Design the lid that closes the 480 V terminal box of a food-plant drum motor, 600 a year, hosed daily with cleaning agents and sealed to IP66. Taking the box's end face as datum, the 304 stainless box is 100 mm across and has a recess 79 mm in diameter and 2 mm deep, which ends on a step round a 76 mm bore; four M5 threads stand evenly on an 89 mm circle for bolts with 10 mm washers, and a silicone gasket 1.2 mm thick on the end face must be held at 1.0 mm however hard the bolts are tightened. The lid must be earthed through the box without a wire of its own, the live studs end 13 mm below the datum and their leads loop up to 7 mm below it, and nothing may reach more than 59 mm from the box's axis.

One metal stop can both limit the gasket's squeeze and earth the lid, so the shape starts from the box's step. A spigot 3 mm long reaches through the 1 mm gap and the 2 mm recess and lands on it. 

The spigot is 78.6 mm across, 0.2 mm clear all round. Its 0.5 mm edge chamfer leaves a contact ring from 76 to 77.6 mm in diameter. Its face lies 2 mm below the datum, 11 mm from the studs and 5 mm from the leads.

The flange is 100 mm across, flush with the box, and 6 mm thick, because the bolts pull 5.7 mm outside the contact ring and bend it toward the gasket. Four 5.5 mm holes clear the bolts, and the washers just fit inside the rim's 0.5 mm chamfer.

I turn it from 304 bar, so the wet joint has no second metal to corrode against. One chucking cuts both seats, which keeps the 3 mm step true.

The part in build123d (millimetres):

```python
"""Cover. z = 0 is the flange's underside, 1 mm outside the box's end face, and z points out of the box."""

from math import cos, radians, sin
from build123d import *

M5_CLEAR = 5.5
BOX_D = 100
BOX_MOUTH = 79
COVER_T, COVER_GAP, COVER_BOLTS, COVER_CIRCLE = 6, 1, 4, 89
COVER_SPIGOT = 2


def polar(r, angle):
    return r * cos(radians(angle)), r * sin(radians(angle))


def circle_of(d, count, start=0):
    return [polar(d / 2, start + 360 * k / count) for k in range(count)]


def contour(*corners):
    """Half section (radius, z) from corners (diameter, z), listed up the outside and down the bore; a third size chamfers the corner."""
    points, out = [Vector(c[0] / 2, c[1]) for c in corners], []
    for k, (corner, p) in enumerate(zip(corners, points)):
        near = (points[k - 1], points[(k + 1) % len(points)])
        out += [p + (q - p).normalized() * corner[2] for q in near] if len(corner) > 2 else [p]
    return [(p.X, p.Y) for p in out]


def section(points):
    return Plane.XZ * Face(Wire.make_polygon(points))


COVER = contour((0, -COVER_GAP - COVER_SPIGOT), (BOX_MOUTH - 0.4, -COVER_GAP - COVER_SPIGOT, 0.5), (BOX_MOUTH - 0.4, 0), (BOX_D, 0), (BOX_D, COVER_T, 0.5), (0, COVER_T))
COVER_HOLES = circle_of(COVER_CIRCLE, COVER_BOLTS, 45)

with BuildPart() as cover:
    revolve(section(COVER), Axis.Z)
    with Locations(*COVER_HOLES):
        Hole(M5_CLEAR / 2)

result = cover.part
```
